Inductive switches along a track must notice one of its carriages, and must keep noticing it until it has stopped, up to 128 mm after a switch trips. The switches sense steel upward within 2 mm; their tips lie 28 mm below the carriage's flat underside, on a line 32 mm outboard of two M5 threads that are 20 mm apart along the track. Switches for other carriages stand 14 mm to either side of that line and must not respond. The flag may reach ahead of the carriage but hardly behind it. One a track, 40 a year.

Length comes first. If the flag were shorter than the stopping distance, the switch would clear again while the carriage still ran. The sensing edge is 200 mm long, 72 mm more than needed: 20 mm behind the screws' middle and 180 mm ahead.

It has to be magnetic steel, so I use 3 mm DC01, laser-cut, bent once and blackened. A 40 mm wide foot is screwed under the carriage, and a leg drops to 27 mm, 1 mm above the switches. From the leg a blade 17 mm high runs forward; standing on edge, it is stiff against drooping into them.

The blade is only 3 mm thick, so it passes the neighbouring switches with 8.5 mm to spare. The foot crosses the inner line too, but 25 mm above the tips, far outside their range.

CAD program (build123d, mm):

```python
"""Near switch flag.

x runs inboard from the switches' line, y ahead from the screws' middle, z up from the carriage's underside.
"""

from collections import namedtuple
from build123d import *

DOWN = (0, 0, -1)
TUBE = 100
BEAM_Z = 270
DECK = BEAM_Z + TUBE / 2
LEVELLER_D = 30
LEVELLER_PITCH = 2
PAD_T = 11
BED_T = 2
PAD_Z = DECK + BED_T
RAIL_Z = PAD_Z + PAD_T
BLOCK_H = 45
CHEEK_Z = RAIL_Z + BLOCK_H
UNDER_SCREW_X, UNDER_SCREW_Y = 205, 10  # the flag's screws: x from the track's middle, y to either side of the carriage's middle
ABSORBER_D = 33
ABSORBER_PITCH = 1.5
STRIP_T = 3
FLAG_L, FLAG_H, FLAG_W, FLAG_FOOT, LANE_PITCH, FIRST_LANE = 200, 17, 40, 56, 14, -223
SWITCH_Z = 350
SWITCH_GAP = 1
Saddle = namedtuple("Saddle", "name y side travel links lane flag")
NEAR = Saddle("near", 190, 1, (-60, 2100), 68, 1, 1)
MIDDLE = Saddle("middle", 1245, 1, (-580, 1570), 47, 0, -1)
FAR = Saddle("far", 3765, -1, (-1600, 365), 32, 2, -1)
SADDLES = [NEAR, MIDDLE, FAR]
COARSE = {3: 0.5, 4: 0.7, 5: 0.8, 6: 1, 8: 1.25, 10: 1.5, 16: 2, ABSORBER_D: ABSORBER_PITCH, LEVELLER_D: LEVELLER_PITCH}
TAP_DRILL = {3: 2.5, 4: 3.3, 5: 4.2, 6: 5, 8: 6.8, 10: 8.5, 16: 14, ABSORBER_D: 31.5, LEVELLER_D: 28}
RUN_OUT = 2.5  # pitches of drilled hole under a blind thread
Holes = namedtuple("Holes", "points into d depth kind blind head", defaults=("drill", False, None))


def pair(pitch):
    return -pitch / 2, pitch / 2


ON_BASE = (Align.CENTER, Align.CENTER, Align.MIN)


def facing(point, way):
    """A place whose z axis points the given way."""
    return Plane(origin=point, z_dir=way).location


def block(xs, ys, zs, mode=Mode.ADD):
    with Locations((min(xs), min(ys), min(zs))):
        Box(max(xs) - min(xs), max(ys) - min(ys), max(zs) - min(zs), align=Align.MIN, mode=mode)


def drill(*patterns):
    for holes in patterns:
        with Locations(*[facing(point, holes.into) for point in holes.points]):
            Cylinder(holes.d / 2, holes.depth, align=ON_BASE, mode=Mode.SUBTRACT)
            if holes.head:
                Cylinder(holes.head[0] / 2, holes.head[1], align=ON_BASE, mode=Mode.SUBTRACT)
            if holes.blind:
                Cylinder(pilot(holes) / 2, pilot_depth(holes), align=ON_BASE, mode=Mode.SUBTRACT)


def pilot(holes):
    return TAP_DRILL[holes.d] if holes.kind == "tap" else round(holes.d) - 0.2 if holes.kind == "ream" else holes.d


def pilot_depth(holes):
    return holes.depth + (RUN_OUT * COARSE[holes.d] if holes.kind == "tap" else 1)


def folded(plane, corners, t):
    """The section of a sheet whose middle runs through the corners, bent to an inside radius of one thickness."""
    with BuildSketch(plane) as section:
        with BuildLine():
            FilletPolyline(*corners, radius=1.5 * t)
        trace(line_width=t)
    return section.sketch


way = NEAR.flag

first, edge = -FIRST_LANE - UNDER_SCREW_X, SWITCH_Z + SWITCH_GAP - CHEEK_Z
with BuildPart() as flag:
    extrude(folded(Plane.XZ, [(FLAG_FOOT, -STRIP_T / 2), (0, -STRIP_T / 2), (0, edge)], STRIP_T), amount=FLAG_W / 2, both=True)
    block(pair(STRIP_T), (0, way * (FLAG_L - FLAG_W / 2)), (edge, edge + FLAG_H))
    drill(Holes([(first + s.lane * LANE_PITCH, y, 0) for s in SADDLES if s.flag == way for y in pair(2 * UNDER_SCREW_Y)], DOWN, 5.5, STRIP_T))

result = flag.part
```
